We need a cover for the belt drive on one side of a robot's shoulder and for the cable run on the other. One shape should serve both sides: 600 a year.

Measure from the arm's pivot, x toward the motor. The casting's flat rim follows R50.5 about (0, 0) and R54 about (112.3, 0), joined by hollow R125 arcs about (50, ±168.5). It is 4.5 mm wide and has M3 threads at (−46, 0), (0, ±46), (112.3, ±50) and (162.3, 0). A 1.5 mm sponge seal lies on it and should be squeezed to 1.05.

Above the rim stand a pulley of 26.6 mm radius at the pivot, 14 high, and the motor shaft at x = 112.3, 15 high. On the cable side a tie reaches 16.9 near (34, 13). Stay within 30 mm of the rim. Expect splashes and knocks, but no working load.

The cover carries nothing, so it can be a thin shell. At 600 a year of one shape I mould it in ABS, 2.5 mm thick, in a plain two-plate mould with 1.5° of draft. The outline is symmetrical about the line from pivot to motor, which lets the same piece fit both sides.

It is 18.5 mm high. On the squeezed seal its inside lies 17.05 mm above the rim: 2 mm clear of the motor shaft, but only 0.15 over the cable tie, so the tie must be pulled down well. The wall stands upright for 9 mm and then slopes in over a 10 mm bevel.

At each screw a land 1.05 mm high seats on the casting. It stops the sponge at the right squeeze, as long as the screw is turned to no more than 0.25 N m. That pulls with about 420 N, or 29 MPa on the ABS under the head, which yields at about 40; an M3 screw's full torque would crush it. The heads sit 8 mm up, in pockets open to the edge, so the mould needs no slides.

The part in CadQuery (millimetres):

```python
"""Shoulder cover. The pivot is at x = y = 0; z = 0 is the wall's lower edge, 1.05 above the casting's rim."""

import math
import cadquery as cq


def polar(r, angle, about=(0, 0)):
    return about[0] + r * math.cos(math.radians(angle)), about[1] + r * math.sin(math.radians(angle))


DRAFT = 1  # degrees; the draft of the pockets for the screws' heads
SHELL, MOULD_DRAFT, PIN_DRAFT = 2.5, 1.5, 0.6  # wall and draft of the mouldings, and of their screw holes
FOAM_GAP = 1.05
LAND_WIDE = 5.6
CLEAR = 3.4  # M3
BELT, BELT_PITCH = 365, 5
DRIVER_TEETH, DRIVEN_TEETH = 24, 32


def pitch_radius(teeth):
    return teeth * BELT_PITCH / (2 * math.pi)


def centres():
    """The distance between the pulleys at which the stock belt is taut."""
    big, small = pitch_radius(DRIVEN_TEETH), pitch_radius(DRIVER_TEETH)
    free = BELT - math.pi * (big + small)
    return round((free + math.sqrt(free ** 2 - 8 * (big - small) ** 2)) / 4, 1)


ELBOW = centres()
# Circles (x, y, radius) joined by tangents; a negative radius makes a hollow
CHEEK = [(ELBOW, 0, 54), (50, 168.5, -125), (0, 0, 50.5), (50, -168.5, -125)]
# Each screw, with the direction to the nearest edge
CHEEK_SCREWS = [((ELBOW + 50, 0), 0), ((ELBOW, 50), 90), ((0, 46), 90),
                ((-46, 0), 180), ((0, -46), -90), ((ELBOW, -50), -90)]
HIGH, WALL, BEVEL, EDGE, SEAT = 18.5, 9, 10, 3, 8
NOTCH = 6.4


def arcs(circles, inset=0):
    """For each circle: its centre and radius, and the angles at which the outline meets and leaves it."""
    circles = [(u, v, r - inset) for u, v, r in circles]
    leave = [math.degrees(math.atan2(b[1] - a[1], b[0] - a[0]) - math.acos((a[2] - b[2]) / math.dist(a[:2], b[:2])))
             for a, b in zip(circles, circles[1:] + circles[:1])]
    return [(c[:2], c[2], a, a + ((b - a) % 360 if c[2] >= 0 else -((a - b) % 360)))
            for c, a, b in zip(circles, leave[-1:] + leave, leave)]


def prism(circles, start, end, inset=0, taper=0):
    """The outline extruded along z; with a taper it narrows from start to end."""
    corners = arcs(circles, inset)
    centre, r, _, b = corners[-1]
    profile = cq.Workplane("XY", origin=(0, 0, start)).moveTo(*polar(r, b, centre))
    for centre, r, a, b in corners:
        profile = (
            profile.lineTo(*polar(r, a, centre))
            .threePointArc(polar(r, (a + b) / 2, centre), polar(r, b, centre))
        )
    body = profile.close().extrude(abs(end - start), taper=taper)
    return body if end > start else body.mirror("XY", (0, 0, start))


def notch(point, angle, start, end, grow=0):
    """The open pocket in which a screw's head lies, wider at its mouth (start)."""
    r = NOTCH / 2 + 0.2 + grow
    return prism([(*point, r), (*polar(12, angle, point), r + 1)], start, end, taper=DRAFT)


def cover_form(inset):
    """The cover's solid form, that far inside its skin: an upright wall, a bevel and a flat crown."""
    lean, slope = math.tan(math.radians(MOULD_DRAFT)), math.atan2(BEVEL, HIGH - WALL)
    knee = WALL - inset * math.tan(slope / 2)
    return (
        prism(CHEEK, 0, knee, inset, MOULD_DRAFT)
        .union(prism(CHEEK, knee, HIGH - inset, inset + lean * knee, math.degrees(slope)))
        .edges()
        .filter(lambda e: e.Center().z > 1 and abs(e.startPoint().z - e.endPoint().z) < 0.01)
        .fillet(max(EDGE - inset, 1))
    )


def land(point, angle):
    """From a screw out over the edge."""
    return [(*p, LAND_WIDE / 2) for p in (point, polar(12, angle, point))]


skin = cover_form(0)
for p, a in CHEEK_SCREWS:
    skin = skin.cut(notch(p, a, HIGH + 1, SEAT))
rim = prism(CHEEK, 0, -FOAM_GAP, taper=MOULD_DRAFT)
for p, a in CHEEK_SCREWS:
    skin = skin.union(prism(land(p, a), 0, -FOAM_GAP, taper=MOULD_DRAFT).intersect(rim))

room = cover_form(SHELL)
for p, a in CHEEK_SCREWS:
    room = room.cut(notch(p, a, HIGH + 1, -1, 1.8))

screw_holes = (
    cq.Workplane("XY", origin=(0, 0, -FOAM_GAP))
    .pushPoints([p for p, _ in CHEEK_SCREWS])
    .circle((CLEAR + 0.2) / 2)
    .extrude(SEAT + FOAM_GAP, taper=PIN_DRAFT)
)

result = skin.cut(room).cut(screw_holes)
```
